Please design the straight piece between the hinge and the cross grip of a pull handle. The handle belongs to a pipe-welding frame that one person lifts and tows over rough ground.

Measure from the hinge pivot. The grip is a tube of 25 mm outside diameter, parallel to the pivot, with its axis at 243 mm. At the other end a flat steel tongue, 18.2 mm wide and 10 mm thick, reaches from the pivot to 40 mm. Grip and tongue are both welded to your piece. The fixed fork round the pivot reaches out to 12.5 mm when the handle hangs beside the plate, and must not be touched.

The operator lifts with 450 N. As the handle is hinged, this runs along the piece. It stays outdoors in all weather. Make 400 a year.

The tongue decides the bore. Its section measures 20.8 mm from corner to corner, so it slips into a tube with a 21 mm bore and is centred by its four corners before welding. With a 2 mm wall the outside is 25 mm, the same as the grip. The pull gives only 450/144 = 3 N/mm², so S235 will do, and it welds well.

The tube begins 14.5 mm from the pivot. That clears the fork by 2 mm and leaves 25.5 mm of tongue inside.

The other end is milled to a saddle of 12.5 mm radius, which fits round the grip and gives the weld a close joint. Left whole, the saddle's two tips would run out to thin edges. The tube is therefore sawn off 5 mm short of the grip's axis, and the tips stay blunt.

Without a drain, the stem would collect water. When the handle hangs, rain runs in beside the flat tongue, through gaps of up to 5.5 mm, and the welded grip closes the lower end. A 6 mm drain hole therefore runs through both walls, square to stem and grip, 13 mm from the grip's axis. Its edge stays 5 mm from the saddle's blunt tips, which keeps it out of the weld, and only a few drops remain below it. The hole leaves 120 mm² of section, and the pull still gives only 4 N/mm².

Sawing, one milling cut and this drilling are all the shaping. Powder coating follows welding.

The model, in FreeCAD:

```python
"""Handle stem. Its origin is on the grip's axis; the end is coped to the grip."""

import FreeCAD as App
import Part
from FreeCAD import Vector

TUBE_D, TUBE_WALL = 25, 2  # stem and grip
STEM_FROM = 14.5
HANDLE_L = 243
COPE_FROM = 5
DRAIN_D, DRAIN_AT = 6, 13  # lets rain out just above the grip's weld


def ring(bore, outside, length, start=0):
    base = Vector(0, 0, start)
    return Part.makeCylinder(outside / 2, length, base).cut(
        Part.makeCylinder(bore / 2, length, base)
    )


stem = ring(TUBE_D - 2 * TUBE_WALL, TUBE_D, HANDLE_L - STEM_FROM - COPE_FROM, COPE_FROM)
grip = Part.makeCylinder(TUBE_D / 2, 2 * TUBE_D, Vector(0, 0, -TUBE_D))
grip.rotate(Vector(0, 0, 0), Vector(1, 0, 0), 90)
stem = stem.cut(grip)
drain = Part.makeCylinder(DRAIN_D / 2, 2 * TUBE_D, Vector(-TUBE_D, 0, DRAIN_AT), Vector(1, 0, 0))
stem = stem.cut(drain)  # through both walls

result = stem
Part.show(result)
```
